A plastic service door is stiffened by a frame on its inside. This part closes the frame at the top and holds the armature that a magnet grips to keep the door shut.

Dimensions are inward from the door's inner face, and rearward from the front upright's centre.
- Two uprights of 30 × 30 × 2 mm aluminium tube end below it, centred at 0 and 375 mm. They stand 5 to 35 mm inward.
- An adhesive bead 5 mm thick joins it to the door.
- The armature's foot is 30 × 90 mm and 8 mm thick, held by two M6 × 16 screws from above, 26.5 mm inward, at 255 and 325 mm.
- The magnet pulls it inward with 600 N.
- 100 a year; left and right doors are mirror images.

Everything meets this part from above, below or the side, so a flat bar across the two uprights is enough. It is cut by laser from 8 mm aluminium 5052 that can be welded to them, and tapped. The 16 mm screws pass the 8 mm foot and use exactly the 8 mm of thread.

It spans 405 mm, from the front upright's outer side to the rear one's, and so caps both tubes. In depth it runs from 5 to 58.5 mm: its outer edge takes the adhesive, and the rest carries the whole armature foot with 17 mm to spare inside.

The magnet's 600 N acts 290 mm from one upright and 85 mm from the other, which gives 39 Nm. The bar takes it on its 53.5 mm depth, at about 10 MPa. With plain through threads and a symmetrical outline, the same piece is turned over for the other door.

The part in CadQuery (millimetres):

```python
"""Door head, drawn for the left door.

x runs outward from the vehicle's middle, and the door's inner face lies at x = 1161.5.
y runs rearward, and the front upright's centre lies at y = 630. z = 0 is halfway up the bar's thickness.
"""

import cadquery as cq

NOSE_WALL = 3.5
BEAD = 5
NOSE_ROWS = (  # height, front, half width, corner radius
    (980, 125, 1165, 420), (1950, 125, 1165, 420), (2250, 140, 1165, 415), (2550, 185, 1162, 395), (2800, 255, 1157, 365),
    (3000, 345, 1148, 330), (3120, 440, 1136, 300), (3200, 560, 1105, 265), (3245, 780, 1010, 235), (3260, 1130, 730, 200))
RIB_T = 8
STILE = (30, 30, 2)
STILE_Y = (630, 1005)
RIB_INSET = 62

LATCH_AT = (1030, 920)
STRIKER_SCREWS = [(NOSE_ROWS[0][2] - 30, LATCH_AT[1] + y) for y in (-35, 35)]
DOOR_FRAME_X, DOOR_FRAME_Y = NOSE_ROWS[0][2] - NOSE_WALL - BEAD, (STILE_Y[0] - STILE[1] / 2, STILE_Y[1] + STILE[1] / 2)
inner_x = NOSE_ROWS[0][2] - RIB_INSET

cuts = cq.Workplane("XY").pushPoints(STRIKER_SCREWS).circle(6 / 2).extrude(RIB_T / 2, both=True)

result = (
    cq.Workplane("XY", origin=(inner_x, DOOR_FRAME_Y[0], 0))
    .box(DOOR_FRAME_X - inner_x, DOOR_FRAME_Y[1] - DOOR_FRAME_Y[0], RIB_T, centered=(False, False, True))
    .edges("|Z")
    .fillet(3)
    .cut(cuts)
)
```
